A V-cradle for steel coils needs upright supports between the cart's flat deck and its sloping plates. The slope's underside leaves the deck 102 mm from the cradle's middle and rises at 21 degrees. An upright end wall has its inner face 698 mm from the middle. The support is welded to deck and slope.

A 25 t coil presses on each slope with 131 kN at rest, and on one slope with up to 247 kN when the cart hits an end stop. The force is square to the slope, along a line about 330 mm from the middle. At least five supports share that line. The slope plate above is 15 mm thick. Expect knocks as the crane sets the coil down. 720 a year.

Five supports sharing 247 kN take about 50 kN each. A flat 15 mm S235 plate, laser-cut, carries this in its own plane. If the slope plate spreads the line load over 30 mm, the web's edge sees 50,000/(15 × 30) = 111 MPa, which leaves room for knocks.

The upper edge follows the 21 degree slope, so the plate above rests on it along its length. The web is 538 mm long, from 160 to 698 mm from the cradle's middle, where it meets the end wall. It is 229 mm high at the wall and about 88 mm under the coil's line.

At the low end it stops 58 mm short of the point where slope and deck meet. Run to that point, it would end in a feather edge that burns away in welding. Cut off at 160 mm, it still has 22 mm of height.

The model, in OpenSCAD:

```openscad
// Cradle web, drawn lying flat: x runs out from the cradle's middle, y up from the deck.

$fn = 96;

// this web and the slope plate; the end wall
HEAVY_T = 15;
PLATE_T = 12;
CRADLE_L = 1420;
SLOPE = 21;
SLOPE_FOOT = 102;
CRADLE_TOE = 160;
WALL_X = CRADLE_L / 2 - PLATE_T;
RISE = tan(SLOPE);

function under_slope(x) = (x - SLOPE_FOOT) * RISE;

module web() {
    linear_extrude(height = HEAVY_T)
        polygon([
            [CRADLE_TOE, 0],
            [WALL_X, 0],
            [WALL_X, under_slope(WALL_X)],
            [CRADLE_TOE, under_slope(CRADLE_TOE)]
        ]);
}

web();
```
